A small room under the skin of a robotic mower holds the keypad's circuit board, and its removable floor has to be watertight against rain and splashes. I need the seal between them.

Take the middle of the room as datum. The room's wall ends in a flat foot, 68.1 × 65.6 mm outside and 2.0 mm thick, with corners of about 6 mm radius. The floor plate measures 70.1 × 67.6 mm, and when screwed home it lies 1.4 mm from that foot. A rib on the plate, 61.7 × 59.2 mm outside and 2.2 mm high, stands inside the wall. The four screws sit outside the room in two rows, along its longer sides and 38 mm from the middle. Their bosses begin at 35 mm.

The joint is opened only for repair. Quantity: 30,000 a year.

A flat joint with a fixed gap of 1.4 mm suits a die-cut ring of closed-cell foam. It needs no groove and closes with little force, so four small screws and a thin plate are enough.

I make it 2 mm thick. The gap squeezes it by 0.6 mm, or 30%, which takes up some warp in two moulded parts.

The ring is 4 mm wide, 69.9 × 67.4 mm outside and 61.9 × 59.4 mm inside. The 2 mm foot of the wall therefore presses into the middle of the band, with about 1 mm to spare on each side if the ring is laid a little off. Inside, it clears the plate's rib by 0.1 mm all round, so the rib places it without glue. Outside, it stays just within the plate's edge and clear of the screw bosses.

The part in build123d (millimetres):

```python
"""Keypad seal. The room's middle is at x = 46.75, y = 0, with x along its longer sides; the floor plate's face is on z = 0."""

import math
from build123d import *

CUT = Mode.SUBTRACT
KEY_BOX = [(12.5, 33, 6), (81, 33, 6)]
KEY_BOX_WALL = 2.4
KEY_FOAM = 2


def both(half):
    """The whole of an outline that is symmetric about the x axis."""
    return [*half, *((x, -y, *rest) for x, y, *rest in reversed(half) if y)]


def grown(corners, by):
    """An outline with every side moved outward."""
    spots = [Vector(*c[:2]) for c in corners]
    way = math.copysign(1, sum(a.cross(b).Z for a, b in zip(spots, spots[1:] + spots[:1])))
    out = []
    for k, corner in enumerate(corners):
        into, onward = (spots[k] - spots[k - 1]).normalized(), (spots[(k + 1) % len(spots)] - spots[k]).normalized()
        spot = spots[k] + Vector(into.Y + onward.Y, -into.X - onward.X) * (way * by / (1 + into.dot(onward)))
        radius = corner[2] if len(corner) > 2 else 0
        out.append((spot.X, spot.Y, radius and max(radius + by * math.copysign(1, way * into.cross(onward).Z), 0.5)))
    return out


def loop(corners, z=0):
    """A closed wire through corners (x, y, radius)."""
    spots, edges, ends = [Vector(c[0], c[1], z) for c in corners], [], []
    for k, (spot, corner) in enumerate(zip(spots, corners)):
        back, ahead = (spots[k - 1] - spot).normalized(), (spots[(k + 1) % len(spots)] - spot).normalized()
        radius, half = corner[2] if len(corner) > 2 else 0, math.radians(back.get_angle(ahead)) / 2
        reach = radius / math.tan(half)
        ends.append((spot + back * reach, radius and spot + (back + ahead).normalized() * (radius / math.sin(half) - radius), spot + ahead * reach))
    for k, (start, middle, end) in enumerate(ends):
        edges += [Edge.make_three_point_arc(start, middle, end)] if middle else []
        edges.append(Edge.make_line(end, ends[(k + 1) % len(ends)][0]))
    return Wire(edges)


def drawn(face, z0, z1, draft, on):
    """A face that lies flat, drawn from z0 to z1 and narrowing by its draft."""
    solid = Solid.extrude_taper(face, (0, 0, abs(z1 - z0)), draft) if draft else Solid.extrude(face, (0, 0, abs(z1 - z0)))
    return on.location * Location((0, 0, z0), (180 * (z1 < z0), 0, 0)) * solid


def prism(corners, z0, z1, draft=0.0, on=Plane.XY):
    """An outline at z0 drawn to z1."""
    corners = [(x, -y if z1 < z0 else y, *rest) for x, y, *rest in corners]
    area = sum(a[0] * b[1] - a[1] * b[0] for a, b in zip(corners, corners[1:] + corners[:1]))
    return drawn(Face(loop(corners if area > 0 else corners[::-1])), z0, z1, draft, on)


def key_box(grow=0.0):
    return grown(both(KEY_BOX), grow)


def keypad_seal_plans():
    return key_box(0.7), key_box(-KEY_BOX_WALL - 0.9)


outer, inner = keypad_seal_plans()
with BuildPart() as seal:
    add(prism(outer, 0, KEY_FOAM))
    add(prism(inner, 0, KEY_FOAM), mode=CUT)

result = seal.part
```
